The power bay of a spraying drone has two cable windows, and each needs a closure that keeps spray out. We need 4,800 a year.

The window is 64 mm wide and 44 mm high with 8 mm corners, in a plate 10 mm thick. From its centre, x to the right and y up, the leads cross at:
- y = 2.5: four leads of 5.5 mm, at x = −25, −11, 3 and 17
- y = 13: one of 4 mm at x = −23, one of 5 mm at x = −14

In the second window, a mirror image, the 4 mm place carries a 3 mm lead. All leads already have plugs on, the largest 26 × 13 mm. The closure goes in by hand after the leads are laid, and comes out again whenever an arm is removed. It carries no load. It meets water-based spray and rinsing.

The closure has to grip round leads, hold itself in the window and go on over plugs that no hole would pass. A soft flat piece does all three, so I cut it from 4 mm EPDM sheet on a steel-rule die.

It measures 64.6 × 44.6 mm, 0.3 mm over the window on every side, and stays in by that squeeze. The holes match the leads: four of 5.5 mm, one of 5 and one of 4.

A knife slit runs from the left edge through each row and ends in its last hole. The leads are slipped in sideways, and the window presses the slits shut. Beyond the longer slit about 12 mm of rubber keeps the piece whole. It is flat, so it turns over to serve the mirrored window. There the bare 3 mm lead would sit loose in its 4 mm hole and leave a gap of 0.5 mm all round, or 5.5 mm² open to spray. So before the piece goes in, that lead is wound with self-fusing silicone tape to 4 mm across, over some 15 mm of its length where it crosses. The tape stays on the lead when the piece comes out.

The part in FreeCAD (millimetres):

```python
"""Window seal. Shuts a window of the power bay and grips each lead that passes; the leads go in by the slits, with their plugs on"""

import FreeCAD as App
import Part
from FreeCAD import Vector

ARM_Z = 476  # height of the arm axes and of the middle of the rails
SIDES = (1, -1)
END_WINDOW_X, END_WINDOW_W, END_WINDOW_H = 80, 64, 44
TAIL_FLOOR = 463
BOARD_T = 2
BOARD_Z = TAIL_FLOOR + 7
PLUGS_X = {"front": 62, "rear": 90}
PLUG_PITCH = 14
PLUG_H = 13
WINDOW_SEAL_T, BRANCH_LANES, BRANCH_Z = 4, ((66, 5), (57, 4)), ARM_Z + 13  # place and size of the thin leads in the end frame's windows; in the mirrored one a 3 mm lead is taped up to 4
SEAL_SLIT = 0.1  # knife cut from the edge of the window seal through each row of holes; the window squeezes it shut


def oblong(x0, x1, y0, y1, height, r=0):
    """A block on the XY plane, with its upright edges rounded to r."""
    block = Part.makeBox(x1 - x0, y1 - y0, height, Vector(x0, y0, 0))
    if r:
        block = block.makeFillet(r, [e for e in block.Edges if e.BoundBox.ZLength > height / 2])
    return block


PLUG_Z = BOARD_Z + BOARD_T + PLUG_H / 2
WINDOW_SEAL_HOLES = [(x + side * PLUG_PITCH / 2 - END_WINDOW_X, PLUG_Z - ARM_Z, 5.5) for x in PLUGS_X.values() for side in SIDES] + [(x - END_WINDOW_X, BRANCH_Z - ARM_Z, d) for x, d in BRANCH_LANES]
WINDOW_SEAL_SLITS = [(max(x for x, y, _ in WINDOW_SEAL_HOLES if y == z - ARM_Z), z - ARM_Z) for z in (BRANCH_Z, PLUG_Z)]  # each ends in the last hole of its row

seal = oblong(-END_WINDOW_W / 2 - 0.3, END_WINDOW_W / 2 + 0.3, -END_WINDOW_H / 2 - 0.3, END_WINDOW_H / 2 + 0.3, WINDOW_SEAL_T, 8.3)
for x, y, d in WINDOW_SEAL_HOLES:
    seal = seal.cut(Part.makeCylinder(d / 2, WINDOW_SEAL_T, Vector(x, y, 0)))
for x, y in WINDOW_SEAL_SLITS:
    seal = seal.cut(oblong(-END_WINDOW_W, x, y - SEAL_SLIT / 2, y + SEAL_SLIT / 2, WINDOW_SEAL_T))

result = seal
Part.show(result)
```
